A lamp's shade tilts on this piece, which also brings the leads into the shade. Its 12.8 mm ball sits in a cone seat and tilts from -11 to 91.5 degrees about a 4 mm spring pin, 4 mm long, pressed into its side and reaching 7.9 mm from the centre. It is fitted from behind, through an 11.5 mm mouth, and the stem moves in a slot 8.4 mm wide. The shade's parts stack on it: a loose collar whose top lies 15 mm from the ball's centre, then 6.5 mm of washers, shade and bracket, which but for one toothed washer have 10.3 mm holes with flats 8.7 mm apart, then an M10 × 1 nut 4 mm high. The shade and its bracket may not turn on the stem. A 4.6 mm sleeve of leads must bend through the ball at every tilt. The joint slips at about 1.1 N·m. Dry rooms; 5,000 a year.

The leads decide the inside. A 6 mm bore runs up the stem, and in the ball it opens into a throat rounded at 2.5 mm that faces the arm. The back lip is belled, so the sleeve is not pinched at the lower stop. The pin's hole stops 3.9 mm from the centre, which leaves 0.9 mm of metal beside the bore.

The 8 mm stem clears the slot by 0.2 mm each side. At 1.1 N·m its 1 mm wall sees about 32 MPa. A flange of 11.3 mm, which passes the mouth with 0.1 mm to spare all round, carries the collar. Beyond it the stem is 10 mm across, with flats 8.5 mm apart that key the stack. It ends 26.5 mm from the ball's centre, 1 mm past the nut.

Free-cutting brass C360 suits so much turning and milling. The stem is turned first and then holds the piece, so the ball is finished in one pass.

CAD program (FreeCAD, mm):

```python
"""Ball stem. The shade is clamped against its flange and keyed by its flats."""

import FreeCAD as App
import Part
from FreeCAD import Vector

STEM_THREAD = (10, 1)
EDGE, LEAD_IN = 0.3, 0.7  # chamfers on edges and on thread ends
BALL_D = 12.8
STEM_D = 8
STEM_COLLAR_T = 3
STEM_COLLAR_Z = 12
STEM_FLANGE_D = 11.3
STEM_FLANGE_T = 1.2
STEM_END = 26.5
STEM_FLATS = 8.5
STEM_BORE, THROAT_R, BELL_R, LIP_Z = 6, 2.5, 1, -3  # the wireway and its rounded ends
PIN_D = 4
PIN_FLOOR = 3.9
STEM_FLATS_Z, LEAD_BEND = STEM_COLLAR_Z + STEM_COLLAR_T - EDGE, STEM_BORE / 2 + THROAT_R


def turned(*profile):
    """A solid of revolution from (diameter, z) corners."""
    points = [Vector(d / 2, 0, z) for d, z in profile]
    face = Part.Face(Part.makePolygon(points + points[:1]))
    return face.revolve(Vector(0, 0, 0), Vector(0, 0, 1), 360)


flange, d = STEM_COLLAR_Z + STEM_FLANGE_T, STEM_THREAD[0]
stem = turned((0, 0), (STEM_D, 0), (STEM_D, STEM_COLLAR_Z), (STEM_FLANGE_D, STEM_COLLAR_Z),
              (STEM_FLANGE_D, flange), (d, flange), (d, STEM_END - LEAD_IN),
              (d - 2 * LEAD_IN, STEM_END), (0, STEM_END))
sphere = Part.makeSphere(BALL_D / 2).rotated(Vector(0, 0, 0), Vector(0, 0, 1), 180)
bore = Part.makeCylinder(STEM_BORE / 2, BALL_D + STEM_END, Vector(0, 0, -BALL_D))
ball = stem.fuse(sphere).cut(bore)
mouth = [e for e in ball.Edges
         if isinstance(e.Curve, Part.Circle)
         and abs(e.Curve.Radius - STEM_BORE / 2) < 1e-4
         and abs(e.Curve.Center.z - STEM_END) < 1e-4]
ball = ball.makeFillet(BELL_R, mouth)

# a rounded throat takes the leads at any tilt
r = STEM_BORE / 2
round_end = Part.Arc(Vector(0, -r, LEAD_BEND), Vector(r, 0, LEAD_BEND), Vector(0, r, LEAD_BEND))
sides = Part.makePolygon([
    Vector(0, r, LEAD_BEND),
    Vector(-BALL_D, r, LEAD_BEND),
    Vector(-BALL_D, -r, LEAD_BEND),
    Vector(0, -r, LEAD_BEND),
])
slot = Part.Face(Part.Wire([round_end.toShape()] + sides.Edges))
bend = Vector(LEAD_BEND, 0, LEAD_BEND)
front = Part.makeBox(BALL_D, 4 * BALL_D, 4 * BALL_D, Vector(0, -2 * BALL_D, -2 * BALL_D))
throat = slot.revolve(bend, Vector(0, -1, 0), 90).common(front)
throat_exit = slot.rotated(bend, Vector(0, -1, 0), 90).extrude(Vector(BALL_D, 0, 0))

# a belled back lip clears the leads at the lower stop
lip = Part.Face(Part.Wire(Part.makeCircle(STEM_BORE / 2, Vector(0, 0, LIP_Z)))).revolve(
    Vector(-LEAD_BEND, 0, LIP_Z), Vector(0, 1, 0), 90)

flats = [Part.makeBox(d, d, STEM_END, Vector(-d / 2, y, STEM_FLATS_Z))
         for y in (STEM_FLATS / 2, -STEM_FLATS / 2 - d)]

# the pivot pin bottoms short of the wireway
pin = Part.makeCylinder(PIN_D / 2, BALL_D, Vector(0, PIN_FLOOR, 0), Vector(0, 1, 0))

result = ball
for tool in [throat, throat_exit, lip] + flats + [pin]:
    result = result.cut(tool)
result = result.removeSplitter()
Part.show(result)
```
